This is the rear end of a float that swings about on an underwater robot and is dragged through the water with it. It has to add lift at 100 m depth, 1 MPa, and leave little wake.

Measure from the seam with the float's body. There the body is 146.5 mm across and already narrows by 4.9° a side; your surface should carry on from that without a step. A foam spigot, 109.8 mm across and 29 mm long, stands out of the body into your part. It has six radial pilot holes 19 mm from the seam, at 30° and every 60° on, for 3.5 mm tapping screws 32 mm long. The tail should displace at least 1.6 litres, counting the spigot inside it, and weigh as little as it can. Nothing behind it limits the length. One a year.

A hollow shell would need a wall and seals for 1 MPa. Rigid closed-cell pressure foam needs neither and cannot flood, so the tail is solid foam, turned and painted.

The outside is an ogive of 480 mm radius that takes up the body's 4.9° slope and closes in a 17 mm tip radius. It is 200 mm long and displaces about 1.8 litres. The blunt tip is there because a sharp foam point would break off in handling.

The socket is 110 mm across and 30 mm deep. That leaves 0.2 mm on the diameter for glue and 1 mm at the bottom for what is squeezed out. Around the screws about 16 mm of foam remains outside the socket. Six 3.8 mm holes let the screws pass freely and bite only in the spigot, so they draw the joint together while the glue sets.

The part in FreeCAD (millimetres):

```python
"""Float tail. Z is the float's axis; z = 0 lies in the float's body, the seam is at z = -214, and the tail runs from there toward -Z."""

import math
import FreeCAD as App
import Part
from FreeCAD import Vector

FLOAT_D, OGIVE_AT, OGIVE_R, TIP_R = 150, -173, 480, 17
TAIL_SEAM = -214
FLOAT_SPIGOT = 110
FLOAT_SPIGOT_L = 30
TAIL_SCREW_AT, FLOAT_SCREWS = -233, range(30, 360, 60)


def polar(r, angle, z=0):
    return Vector(r * math.cos(math.radians(angle)), r * math.sin(math.radians(angle)), z)


TIP_AT = OGIVE_AT - math.sqrt((OGIVE_R - TIP_R) ** 2 - (OGIVE_R - FLOAT_D / 2) ** 2)


def float_radius(z):
    return FLOAT_D / 2 - OGIVE_R + math.sqrt(OGIVE_R ** 2 - (z - OGIVE_AT) ** 2)


def float_outline(seam):
    """The half section of the float from its tip to the seam."""
    blend = OGIVE_AT + (TIP_AT - OGIVE_AT) * OGIVE_R / (OGIVE_R - TIP_R)
    middle = (blend + seam) / 2
    tip = Vector(0, 0, TIP_AT - TIP_R)
    tip_middle = Vector(TIP_R * math.sqrt(0.5), 0, TIP_AT - TIP_R * math.sqrt(0.5))
    tip_end = Vector(float_radius(blend), 0, blend)
    rim = Vector(float_radius(seam), 0, seam)
    centre = Vector(0, 0, seam)
    return Part.Face(Part.Wire([
        Part.Arc(tip, tip_middle, tip_end).toShape(),
        Part.Arc(tip_end, Vector(float_radius(middle), 0, middle), rim).toShape(),
        Part.LineSegment(rim, centre).toShape(),
        Part.LineSegment(centre, tip).toShape(),
    ]))


def float_screw_holes(z, r, d, depth):
    return [Part.makeCylinder(d / 2, depth, polar(r, a, z), -polar(1, a)) for a in FLOAT_SCREWS]


FLOAT_TAIL_HOLES = float_screw_holes(TAIL_SCREW_AT, FLOAT_D / 2, 3.8, 22)

part = float_outline(TAIL_SEAM).revolve(Vector(0, 0, 0), Vector(0, 0, 1), 360)
part = part.cut(Part.makeCylinder(FLOAT_SPIGOT / 2, FLOAT_SPIGOT_L, Vector(0, 0, TAIL_SEAM - FLOAT_SPIGOT_L)))
for hole in FLOAT_TAIL_HOLES:
    part = part.cut(hole)

result = part
Part.show(result)
```
